A wearable walking machine rests against the small of the patient's back through a metal plate. This part makes the contact bearable.

- The plate is flat and tapers from 88 mm wide at y = 61 to 40 mm at y = 182 (x = 0 on the centre line, y up the back).
- Three screw heads, 7.6 mm across and 2.2 mm high, stand on it at (-28, 73), (28, 73) and (0, 170).
- The screws must stay reachable with the part in place.
- No edge of the plate may touch the wearer.
- Push on the back: up to 400 N when a therapist steadies the wearer through the frame.
- Worn over clothes for sessions of several hours.
- 60 a year.

A soft sheet, 100 × 138 mm, covers the plate and stands past it by at least 6 mm at the sides, 9 mm below and 8 mm above, so the metal's edge stays off the wearer. The corners are rounded to 14 mm.

If only the area that the plate backs carries the 400 N, about 7,500 mm², the pressure is 53 kPa. The foam is 8 mm thick. Soft upholstery foam gives 40% at about 5 kPa; under 53 kPa it would go nearly flat and let the 2.2 mm screw heads press on the back, one of them over the spine. The foam must therefore be a closed-cell grade, EVA or neoprene, that takes at least 53 kPa at 50% compression: 4 mm of it then remain, 1.8 mm more than the heads' height. Three 9 mm holes clear the screw heads, which end 5.8 mm below the free surface, and a key still reaches them.

It is cut from foam sold with a knitted cover on both faces, so no sewing is needed. The piece is flat with only an outline and three holes, and one cut makes it. It is glued to the plate.

The model, in CadQuery:

```python
"""Lumbar pad."""

import cadquery as cq

PAD_T = 8
CORSET_SCREWS = [(-28, 73), (28, 73), (0, 170)]

result = (
    cq.Workplane("XY")
    .center(0, (52 + 190) / 2)
    .rect(100, 190 - 52)
    .extrude(PAD_T)
    .edges("|Z")
    .fillet(14)
    .cut(cq.Workplane("XY").pushPoints(CORSET_SCREWS).circle(9 / 2).extrude(PAD_T))
)
```
